- Job: one of two blades that hold a model helicopter straight against its main rotor's torque.
- Thrust: 1.9 N from the pair at 11,000 rpm. Overspeed is 11,900 rpm.
- Datum: the rotor's axis, measuring outward.
- The blade hangs in a fork with a 2.6 mm slot, on a 2.5 mm pin at 18.5 mm. It may swing on the pin to line itself up.
- A screw head inside the fork ends at 14.5 mm, and the blade must miss it at any swing. The fork ends at 22.5 mm.
- A fin guards the rotor down to 81 mm from the axis, so the tip must stay within 80 mm.
- Grass strikes are common, and blades are sold as spares.
- Quantity: 30,000 a year.

Thrust sets the area and spin sets the root. A tip at 75 mm stays behind the fin. With 17 mm of chord the pair needs a mean lift coefficient of about 0.5 for 1.9 N, which leaves something for quick turns.

I mould it in PA6-GF30, parted on the chord. The aerofoil is symmetric, 2.4 mm thick, with a 0.8 mm trailing edge.

The root is a flat tongue, 2.6 mm thick to fill the slot and 6.8 mm wide. Its end is rounded about the pin and reaches 3.5 mm, so it passes the screw head with nearly 0.5 mm to spare at any swing.

The blade weighs about 2.25 g, centred 48 mm out. At 11,900 rpm it pulls about 168 N. Beside the 2.55 mm hole there are 11 mm² of plastic, so the stress is 15 MPa.

The part in build123d (millimetres):

```python
"""Tail rotor blade. The origin is on the pin, 18.5 mm from the rotor's axis; x runs outward along the span, y toward the leading edge."""

import math
from build123d import *

X = Vector(1, 0, 0)
SIDES = (1, -1)  # the aerofoil's two faces


def outline(points):
    """A face through the corners (x, y) or (x, y, radius)."""
    edges, ends = [], []
    for before, corner, after in zip([points[-1], *points], points, [*points[1:], points[0]]):
        here, radius = Vector(corner[:2]), corner[2] if corner[2:] else 0
        back, on = ((Vector(p[:2]) - here).normalized() for p in (before, after))
        half = math.radians(back.get_angle(on)) / 2
        run = radius / math.tan(half)
        ends.append((here + back * run, here + on * run))
        if radius:
            edges.append(Edge.make_three_point_arc(ends[-1][0], here + (back + on).normalized() * radius * (1 / math.sin(half) - 1), ends[-1][1]))
    edges += [Edge.make_line(a[1], b[0]) for a, b in zip(ends, [*ends[1:], ends[0]]) if (a[1] - b[0]).length > 1e-6]
    face = Face(Wire(edges))
    return face if face.normal_at().Z > 0 else -face


def mirrored(half):
    """A whole outline from its half at y > 0."""
    return [*half, *[(p[0], -p[1], *p[2:]) for p in half[::-1] if p[1]]]


def aerofoil(nose, tail, thick, edge):
    """A symmetric section from y = nose back to y = tail, across x, with a blunt trailing edge."""
    rise = lambda t: 5 * thick * (0.2969 * t ** 0.5 - 0.126 * t - 0.3516 * t ** 2 + 0.2843 * t ** 3 - 0.1036 * t ** 4) + edge / 2 * t * t
    point = lambda t, k: Vector(0, nose + (tail - nose) * t, k * rise(t))
    arcs = [Edge.make_three_point_arc(*(point(t, k) for t in span)) for k in SIDES for span in ((0, 0.008, 0.03), (0.03, 0.08, 0.15), (0.15, 0.3, 0.45), (0.45, 0.7, 1))]
    return Face(Wire([*arcs, Edge.make_line(point(1, 1), point(1, -1))]))


TAIL_ROOT = 2.6
TAIL_GRIP_FLAT = 4.7
TAIL_PIVOT = (2.5, 2 * TAIL_GRIP_FLAT - 0.1)  # diameter and length of the pin, which is a screw's shoulder 0.1 shorter than the fork is thick: the screw's nut nips the fork, and then seats on the shoulder

with BuildPart() as blade:
    extrude(aerofoil(5, -12, 2.3, 0.8), 56.5, dir=X)
    extrude(outline([(2, 3), (12, 6), (56.5, 6, 4), (56.5, -8, 4), (52, -13), (15, -13), (6, -3, 5), (2, -3)]), 2, both=True, mode=Mode.INTERSECT)
    extrude(outline(mirrored([(-3.5, 3.4, 3.3), (6, 3.4, 1)])), TAIL_ROOT / 2, both=True)
    Hole((TAIL_PIVOT[0] + 0.05) / 2)

result = blade.part
```
